- Job: holds a rubber sealing pad in the middle of a pen's air passage while air flows past on its way forward.
- Datum: a rear-facing shoulder in the steel barrel, with a 7 mm passage ahead of it.
- Behind the shoulder the bore is 8 mm across for 5.2 mm, then widens to 9 mm. The piece goes in from the rear.
- The pad's underside must sit 5 mm behind the shoulder. Its head is 5.8 mm across, and its stem is 3.6 mm across and 2.8 mm long, to be held by squeeze.
- All air comes through a 1 mm hole upstream; this piece must not throttle it.
- Closing the valve pushes the pad forward with about 5 N.
- Oiled air up to 8 bar, with vibration.
- 5,000 needed yearly.

A round plug would need air holes drilled beside the pad. Square bar has its passages already: 6 mm brass in an 8 mm bore leaves four segments, together 14.5 mm². Where they open into the 7 mm passage, 4.9 mm² is left, against 0.8 mm² for the feed hole. The 6 mm flats also just support the 5.8 mm pad.

The bar's corners are turned to 8.08 mm, so they bite into the bore with 0.08 mm of interference. The first 1.5 mm tapers from 7.6 mm and leads them in. The corners land on the barrel's shoulder, which sets the pad's position and takes the closing push.

A 3 mm hole runs right through. It grips the 3.6 mm stem, lets trapped air out as the stem goes in, and leaves the squeezed rubber room to lengthen. A countersink at the pad's end starts the stem.

CAD program (FreeCAD, mm):

```python
"""Valve seat."""

import FreeCAD as App
import Part
from FreeCAD import Vector

EDGE = 0.3                                   # broken edges
SEAT_BORE = 8
SEAT_AF, SEAT_L, SEAT_PRESS = 6, 5, 0.08     # its corners bite like a knurl
SEAT_HOLE = 3                                # right through: it vents, and leaves the squeezed stem room to grow

SEAT_OUTSIDE = [(SEAT_BORE - 0.4, 0), (SEAT_BORE + SEAT_PRESS, 1.5), (SEAT_BORE + SEAT_PRESS, SEAT_L - EDGE), (SEAT_BORE - 0.4, SEAT_L)]

points = [Vector(0, 0, 0)] + [Vector(d / 2, 0, z) for d, z in SEAT_OUTSIDE] + [Vector(0, 0, SEAT_L)]
profile = Part.Face(Part.makePolygon(points + [points[0]]))
outside = profile.revolve(Vector(0, 0, 0), Vector(0, 0, 1), 360)

seat = Part.makeBox(SEAT_AF, SEAT_AF, SEAT_L, Vector(-SEAT_AF / 2, -SEAT_AF / 2, 0))
seat = seat.common(outside)
seat = seat.cut(Part.makeCylinder(SEAT_HOLE / 2, SEAT_L))
seat = seat.cut(Part.makeCone(SEAT_HOLE / 2, SEAT_HOLE / 2 + EDGE, EDGE, Vector(0, 0, SEAT_L - EDGE)))

result = seat
Part.show(result)
```
